- Carries one edge of a treadmill's deck and one end of both belt rollers. 120 a year.
- Datum: the machine's middle at floor level; x outward across the belt, y along it, z up. Millimetres.
- Rests on two cross channels, 100 wide, at y ±510, z 200. Deck hangers and the plates under the covers lie on it at z 332.
- Room across: from x 754.5, where a roller's pulley ends, to 798.5, where the outer skin begins.
- Roller axles, 24.9 in diameter, are lowered in at y ±730, z 278. They must move 8 outward for tensioning, and no further.
- Upright columns of 70 pass at x 795, y ±510.
- M6 screws enter from above at x 778, y ±201, ±603 and ±645, and at x 788, y ±90, ±275 and ±400. Those at ±201 and ±603 meet nuts that float 2 each way in cages welded under the top flange; the others meet clinch nuts in 8.7 mm holes.
- The cover's M4 screws reach down to z 332 at x 789, y 0 and ±254, and need free room under their tips.
- Cables cross at z 222, y 0 and ±600, in 20 mm grommets.
- Load: 1,250 N at each of y ±201. Indoors, wiped with disinfectant.

The member must be a beam, a cradle for axles and a row of screw places at once. A channel folded from 2.5 mm S235 does this: its web faces the belt, and its flanges give flat seats above and below. It is 132 mm high and 42.5 wide.

Between the cross channels the moment is 1,250 N x 309 mm = 386 N m. Over roughly 20,000 mm³ that is about 20 MPa, so the many holes do no harm.

The axle notches are open at the top. Their seats lie at z 265.5, and their outer edges at y 750.5 stop the axle after 8 mm. Both flanges are cut away for 74 mm at each column, which leaves 2 mm on either side of the tube. The laser cuts the outline; holes for the nuts are drilled after folding. Powder coating follows once the frame is welded.

The model, in OpenSCAD:

```openscad
// Side member. The channel behind the skin.
//
// The origin lies at x 756, y 0, z 200 of the brief's datum: on the web's face toward the belt, at the underside.

$fn = 96;

BELT_TOP = 320;
BELT_T = 2;
ROLLER_D = 80;
ROLLER_Y = 730;
TAKE_UP = 8;  // each roller can be drawn out so far beyond where it gives a new belt 0.15 % of stretch
ROLLER_Z = BELT_TOP - BELT_T - ROLLER_D / 2;
AXLE_END_D = 24.9;
BEARER_Y = [-603, -201, 201, 603];
SIDE_X = 800;
SIDE_BOTTOM = 200;
SIDE_TOP = 336;
SIDE_END = 769;
SKIN_T = 1.5;
FRAME_T = 2.5;
PLATE_T = 4;
WEB_X = 756;
FLANGE_TOP = SIDE_TOP - PLATE_T;
SCREW_X = (WEB_X + SIDE_X) / 2;
COVER_SCREW_Y = 645;
CLINCH_HOLE = 8.7;
AXLE_NOTCH_Y = 700;
AXLE_STOP_Z = ROLLER_Z + 6;
LOOM_Z = 222;
LOOM_Y = 600;
GROMMET_D = 20;
COLUMN_Y = 510;
TREAD_SCREW_X = 788;
TREAD_SCREW_Y = [-400, -275, -90, 90, 275, 400];
TRIM_SCREWS = [for (k = [-3:3]) [k % 2 != 0 ? 735 : 789, 127 * k]];  // zigzag along each cover
TUBE_D = 70;
CLEAR_6 = 6.6;
CLEAR_10 = 11;

CLINCH_AT = concat([for (s = [-1, 1]) [SCREW_X, s * COVER_SCREW_Y]],
                   [for (y = TREAD_SCREW_Y) [TREAD_SCREW_X, y]]);

width = SIDE_X - SKIN_T - WEB_X;
height = FLANGE_TOP - SIDE_BOTTOM;
seat = ROLLER_Z - AXLE_END_D / 2 - SIDE_BOTTOM;
reach = ROLLER_Y + TAKE_UP + AXLE_END_D / 2;
stop = AXLE_STOP_Z - SIDE_BOTTOM;
eps = 0.1;

// A rounded outline that runs on past the flanges' edges; both sides of a bend share its centre.
module bend_outline(radius) {
    bend = 2 * FRAME_T;
    offset(r = radius)
        translate([bend, bend])
            square([2 * width, height - 2 * bend]);
}

module section() {
    intersection() {
        square([width, height]);
        difference() {
            bend_outline(2 * FRAME_T);
            bend_outline(FRAME_T);
        }
    }
}

module axle_notch() {
    rotate([90, 0, 90])
        linear_extrude(4 * width, center = true)
            polygon([
                [AXLE_NOTCH_Y, seat], [reach, seat], [reach, stop], [SIDE_END + 1, stop],
                [SIDE_END + 1, 2 * height], [AXLE_NOTCH_Y, 2 * height]
            ]);
}

// A hole through the top flange, at a point of the brief's datum.
module flange_hole(point, d) {
    translate([point[0] - WEB_X, point[1], height - 2 * FRAME_T])
        cylinder(d = d, h = 2 * FRAME_T + eps);
}

difference() {
    rotate([90, 0, 0])
        linear_extrude(2 * SIDE_END, center = true)
            section();

    // the columns pass both flanges
    for (y = [-COLUMN_Y, COLUMN_Y], z = [0, height])
        translate([0, y, z])
            cube([3 * width, TUBE_D + 4, 6 * FRAME_T], center = true);

    // the axles lie in these notches, whose outer edges end the take-up
    axle_notch();
    mirror([0, 1, 0]) axle_notch();

    for (y = [-LOOM_Y, 0, LOOM_Y])
        translate([0, y, LOOM_Z - SIDE_BOTTOM])
            rotate([0, 90, 0])
                cylinder(d = GROMMET_D, h = 4 * FRAME_T, center = true);

    for (p = CLINCH_AT)
        flange_hole(p, CLINCH_HOLE);

    // over the floating nuts
    for (y = BEARER_Y)
        flange_hole([SCREW_X, y], CLEAR_10);

    // under the tips of the cover's screws
    for (p = TRIM_SCREWS)
        if (p[0] > WEB_X)
            flange_hole(p, CLEAR_6);
}
```
